In a nose-first crash, the 143 g battery of a racing quadcopter slides forward 13 mm and hits the rear of the camera's mounting frame; this plate closes that frame and takes the blow. The frame's rear face is 41 mm wide and 32 mm high, with corner radii of 1 mm below and 5 mm above, and is open inside a 1.5 mm rim. From the middle of its lower edge, two bosses with 1.6 mm holes for 2 mm screws stand at x ±7, 27 mm up. Side plates 41 mm apart stand left and right. The battery's face is 35 mm wide and reaches 28.5 mm up, so it covers the screws, and nothing may stick out that could pierce a cell. Yearly need: 5,000.

The battery must meet a flat face, so the screws are countersunk from the rear. A 3.8 mm head sinks about 0.8 mm below the surface, and 1.5 mm of sheet leaves 0.7 mm under it.

The plate is 40.8 x 32 mm, 0.1 mm clear of each side plate. It covers the frame's rim all round, so a blow passes into the rim and the two bosses, and the screws only hold the plate in place.

Phenolic laminate is light and does not conduct, which matters if a cell's wrapping tears. It is routed from sheet with the rear face up, so outline and countersinks are cut from the same side. Apart from the two screw holes the plate is whole. A slot of 20 x 8 mm on the centreline, 13.5 mm up, would save only about 0.3 g. It would lie at the middle of the blow and take 20 of the plate's 40.8 mm of width there, and a soft cell could be pressed into its edges. Strength in a crash is to be tested.

The model, in CadQuery:

```python
"""Back plate. x runs across and y up; the middle of the lower edge is at (0, 63). The rear face, which meets the battery, is at z = 0 and looks along -z."""

import cadquery as cq

SHEET = 1.5
SIDE_X = 20.5
M2_CLEAR = 2.2
SINK_D = 3.8
BULKHEAD_LOW = 63
BULKHEAD_TOP = 95
BACK_SCREW = (7, 90)

result = (
    cq.Workplane("XY")
    .center(0, (BULKHEAD_LOW + BULKHEAD_TOP) / 2)
    .rect(2 * (SIDE_X - 0.1), BULKHEAD_TOP - BULKHEAD_LOW)
    .extrude(SHEET)
    .edges("|Z and <Y")
    .fillet(1)
    .edges("|Z and >Y")
    .fillet(5)
    .faces("<Z")
    .workplane(origin=(0, 0, 0))  # looks along -z, so its y points down
    .pushPoints([(side * BACK_SCREW[0], -BACK_SCREW[1]) for side in (1, -1)])
    .cskHole(M2_CLEAR, SINK_D, 90)  # the pack meets a flat face in a crash
)
```
